The top of a cane's sliding leg knocks inside the upper shaft unless something fills the gap. Design that part; it sits in the mouth of the leg's tube. The datum is the tube's top face.

- The leg's tube is 22.6 mm outside. Its mouth is bored 19.2 mm, 15 mm deep.
- Inside it, the bend of a lock spring ends 15.2 mm below the datum and must not wander upward.
- The upper shaft is bare aluminium, 23 mm inside, with a row of 8.5 mm holes along one side. The part slides past them over 229 mm.
- It should press lightly on the bore all round, without grease.
- It must come out again to free the spring.
- 150 pieces a year.

Acetal slides dry on aluminium and makes a good spring for small movements, so one turned piece can do both jobs. The stem is 19.3 mm, a 0.1 mm press in the tube, which holds it without glue. It is 14 mm long and ends 1.2 mm above the spring's bend.

Above a 1.5 mm land that sits on the tube, two crossed slots of 3 mm part the head into four fingers, 1.2 mm thick. Near their ends they carry a lip of 23.3 mm, so each is pressed in by 0.15 mm. The lip ramps off over 2 mm on both sides, to enter the bore and ride over hole edges. The slots lie at 45 degrees to the row of holes. A finger about 13 mm wide thus bridges each 8.5 mm hole and does not drop in.

The fingers only stop the knocking. Under a hard sideways load they give way, and the 22.6 mm land meets the bore.

CAD program (FreeCAD, mm):

```python
"""Guide plug."""

import FreeCAD as App
import Part
from FreeCAD import Vector

LEAD = 1  # lead-in chamfer
SHAFT_D = 27
SHAFT_WALL = 2
SHAFT_BORE = SHAFT_D - 2 * SHAFT_WALL
PLUG_D = SHAFT_BORE - 0.4
PLUG_LAND = 1.5
PLUG_HEAD = 12.5
PLUG_STEM_D = 19.3
PLUG_STEM_L = 14
PLUG_BORE = 15.5
FINGER_D = 22.2
FINGER_BORE = 19.8
FINGER_SLOT = 3
SLOT_ANGLES = (45, 135)
LIP_D = SHAFT_BORE + 0.3
LIP_RAMP = 2

ORIGIN = Vector(0, 0, 0)
AXIS = Vector(0, 0, 1)

land, finger, lip = PLUG_D / 2, FINGER_D / 2, PLUG_HEAD - LIP_RAMP
stem = PLUG_STEM_D / 2
profile = [
    (PLUG_BORE / 2, -PLUG_STEM_L),
    (stem - LEAD, -PLUG_STEM_L),
    (stem, LEAD - PLUG_STEM_L),
    (stem, 0),
    (land, 0),
    (land, PLUG_LAND),
    (finger, PLUG_LAND + LEAD),
    (finger, lip - LIP_RAMP),
    (LIP_D / 2, lip),
    (finger, PLUG_HEAD),
    (FINGER_BORE / 2, PLUG_HEAD),
    (FINGER_BORE / 2, PLUG_LAND),
    (PLUG_BORE / 2, PLUG_LAND),
]
wire = Part.makePolygon([Vector(r, 0, z) for r, z in profile + profile[:1]])
wire.rotate(ORIGIN, AXIS, SLOT_ANGLES[0])  # the seam falls in a slot, so the fingers stay whole
plug = Part.Face(wire).revolve(ORIGIN, AXIS, 360)

for angle in SLOT_ANGLES:
    slot = Part.makeBox(2 * LIP_D, FINGER_SLOT, PLUG_HEAD, Vector(-LIP_D, -FINGER_SLOT / 2, PLUG_LAND))
    slot.rotate(ORIGIN, AXIS, angle)
    plug = plug.cut(slot)

result = plug.removeSplitter()
Part.show(result)
```
